A toy quadcopter of about 0.6 kg stands on two rails, one on each side. Each rail is clamped in a round seat 11 mm in diameter and 36 mm long at the foot of a leg, where a 2.9 mm peg standing 2.2 mm into the seat fixes it lengthwise. From the rail's front end, the peg is at 65.5 mm and the rear end at 177 mm. Soft feet push over the last 17.5 mm of both ends and touch the ground, 2.8 mm below the clamp round the seat. In a hard flat landing the floor pushes up with 85 N in all on the two feet, and on the clamp once it touches, centred 114 mm from the rail's front end, under the craft's centre of mass; the rail should give and spring back. Make 120,000 a year.

The rail is a spring as much as a stand, so it needs a tough material that bends a long way. I take extruded PA6 tube, 11 mm across to suit the seat, with a 1.2 mm wall.

The rear overhang is the longer one and settles the wall. With the feet's centres 58 and 104 mm from the peg, and the load centred 106 mm behind the front one, the rear foot would carry 85 x 106 / 162 = 56 N if the feet took it all. At the seat's edge, 86 mm away, that is 4.8 N m over a section modulus of 82 mm³, or about 58 MPa. Dry nylon springs back from that. But at a modulus of 2800 MPa the rear end would bend up by 56 x 86³ / (3 x 2800 x 450) = 9.4 mm and let the clamp's rear edge down by nearly 5 mm, so the clamp touches the floor first. The load then rests mostly on that edge and on the rear foot, which carries 85 x 30.5 / 86 = 30 N, and some 5 N more while the rail is dry and stiff enough to keep the front foot pressed down. That is 32 to 37 MPa. Damp nylon yields at about 45 MPa; it is softer and may keep a slight bend, so this has to be tested. The whole 85 N on the rear foot alone would give about 90 MPa and leave the rail bent.

The tube is extruded to order, since 11 x 1.2 mm is not a usual stock size. It then needs only sawing to 177 mm and one 3 mm hole, 65.5 mm from the front. The hole goes through one wall, since the peg reaches no further. The same piece serves both sides, turned about its axis.

CAD program (FreeCAD, mm):

```python
"""Skid rail."""

import FreeCAD as App
import Part
from FreeCAD import Vector

LEG_Y = -70
SKID_FRONT = -138
SKID_BACK = 44
RAIL_D, RAIL_WALL, PEG_D = 11, 1.2, 3
FOOT_END = 2.5

RAIL_L, RAIL_PEG = SKID_BACK - SKID_FRONT - 2 * FOOT_END, LEG_Y - SKID_FRONT - FOOT_END

rail = Part.makeCylinder(RAIL_D / 2, RAIL_L)
rail = rail.cut(Part.makeCylinder(RAIL_D / 2 - RAIL_WALL, RAIL_L))
rail = rail.cut(Part.makeCylinder(PEG_D / 2, RAIL_D, Vector(0, 0, RAIL_PEG), Vector(-1, 0, 0)))  # for the leg's peg

result = rail
Part.show(result)
```
